A drone's cover lifts off over a parachute canister, which leaves large openings in its flat roof. This part closes them against showers. It travels with the cover.

Datum: the canister's axis, in the plane of the roof.
- Roof opening: an 85 mm circle, two windows and two 11 mm holes. In axes turned 20 degrees anticlockwise the windows span x −60.5 to −19, y −32 to 16, and x 19 to 52.5, y −20 to 16 mm.
- Standing through it: a 76 mm tube; 9 mm aerials at (24, −54) and (36, −39); a 2.4 mm lead at (−42.9, −28.4).
- Three 10 × 1.2 mm straps run up the tube at 41 mm radius and 55, 125 and 270 degrees.
- A latch and a hinge, nearly as large as the windows, must pass each time the cover comes off or goes on.
- A shelf round the tube, 80 mm across, lies 1.8 mm under the roof. Two arms of it, 13.5 mm wide, reach out under the aerials.
- 24 a year.

Something as large as the windows must pass, yet nothing may stay open afterwards. Soft foam can do both. The seal is 3 mm closed-cell foam, laser-cut and stuck under the roof with an 8 mm lap round the whole opening.

Slits run inward from the outer corners of each window to the tube. They leave a flap that folds aside for the latch or hinge and springs back. The flaps' inner edges then rest on the shelf, which lifts them by 3 − 1.8 = 1.2 mm. No roof lies over them there, so only the foam's own spring holds them down. The tube can drag them upward as the cover goes on, so they are pressed flat by hand afterwards. Only on the shelf's arms, which reach under the roof near the aerials, is the foam squeezed by 1.2 mm.

The holes for tube and aerials are cut about 2.5% small, 74.1 and 8.8 mm, so that they grip. The lead's hole is its own size and has a slit to the centre, so the lead can be slipped in sideways.

Each strap has a slot of its own 1.2 mm thickness, also joined to the centre by a slit. All the slits are 0.15 mm wide, a single pass of the beam, and close up by themselves.

CAD program (build123d, mm):

```python
"""Roof seal. Stuck under the roof. Its flaps fold aside as the cover passes the latch and the hinge, and then lie on the shelf round the tube.
z = 0 on its lower face; the upper face, at z = 3, is stuck to the roof."""

import math
from build123d import *

ROOF_GAP, SEAL_T, SEAL_LAP, SEAL_GRIP, SEAL_SLIT = 4.5, 3, 8, 0.975, 0.15  # foam under the roof shuts the openings
WHIP_AT = (24, -54)
STUB_AT = (36, -39)
AERIAL_D = 9
AERIAL_ROOM = 11
LEAD_D = 2.4
CAN_D = 76
CAN_TURN = 20  # latch and hinge, from the x axis
EYE_ANGLES = (55, 125, 270)
WEBBING_W = 10
WEBBING_T = 1.2
BRIDLE_R = CAN_D / 2 + 3
HINGE_X = 44.5
LATCH_X = -50
SADDLE_HALF = 14
MINI_W = 13
MINI_EARS = 42
MINI_MID = -8
LATCH_LEAD_Y = -12


def polar(radius, angle, side=0):
    """The point at a radius and angle, and to one side of that ray."""
    c, s = math.cos(math.radians(angle)), math.sin(math.radians(angle))
    return radius * c - side * s, radius * s + side * c


def about(half, middle=0):
    return middle - half, middle + half


def roof_windows():
    """What the latch and the hinge pass through, before the turn by CAN_TURN: two x and two y each."""
    return [((LATCH_X - MINI_W / 2 - 4, -CAN_D / 4), about(MINI_EARS / 2 + 3, MINI_MID)), ((CAN_D / 4, HINGE_X + 8), (-SADDLE_HALF - 6, SADDLE_HALF + 2))]


def roof_opening(grow=0):
    with BuildSketch(mode=Mode.PRIVATE) as opening:
        Circle(CAN_D / 2 + ROOF_GAP + grow)
        for xs, ys in roof_windows():
            with Locations(polar(sum(xs) / 2, CAN_TURN, sum(ys) / 2)):
                RectangleRounded(xs[1] - xs[0] + 2 * grow, ys[1] - ys[0] + 2 * grow, 3 + grow, CAN_TURN)
        with Locations(WHIP_AT, STUB_AT):
            Circle(AERIAL_ROOM / 2 + grow)
    return opening.sketch


def latch_lead():
    """Where the latch's lead comes down."""
    return polar(LATCH_X, CAN_TURN, LATCH_LEAD_Y)


def seal_holes():
    """x, y and diameter; all but the lead's are cut small, and grip."""
    return [(0, 0, round(CAN_D * SEAL_GRIP, 1)), *((*spot, round(AERIAL_D * SEAL_GRIP, 1)) for spot in (WHIP_AT, STUB_AT)), (*latch_lead(), LEAD_D)]


def seal_slits():
    """Two ends and a width: a flap under each window of the roof, a way in for the lead, and a slot for each strap."""
    flaps = [(polar(max(xs, key=abs), CAN_TURN, y), polar(math.copysign(math.sqrt((CAN_D / 2 - 2) ** 2 - y ** 2), xs[0]), CAN_TURN, y), SEAL_SLIT) for xs, ys in roof_windows() for y in ys]
    lead = (latch_lead(), polar(5 - CAN_D / 2, CAN_TURN, LATCH_LEAD_Y), SEAL_SLIT)
    slots = [(polar(BRIDLE_R, angle, -WEBBING_W / 2), polar(BRIDLE_R, angle, WEBBING_W / 2), WEBBING_T) for angle in EYE_ANGLES]
    return [*flaps, lead, *slots, *((polar(BRIDLE_R, angle), polar(CAN_D / 2 - 2, angle), SEAL_SLIT) for angle in EYE_ANGLES)]


with BuildPart() as seal:
    with BuildSketch():
        add(roof_opening(SEAL_LAP))
        for x, y, d in seal_holes():
            with Locations((x, y)):
                Circle(d / 2, mode=Mode.SUBTRACT)
        for a, b, width in seal_slits():
            SlotCenterPoint(((a[0] + b[0]) / 2, (a[1] + b[1]) / 2), b, width, mode=Mode.SUBTRACT)
    extrude(amount=SEAL_T)

result = seal.part
```
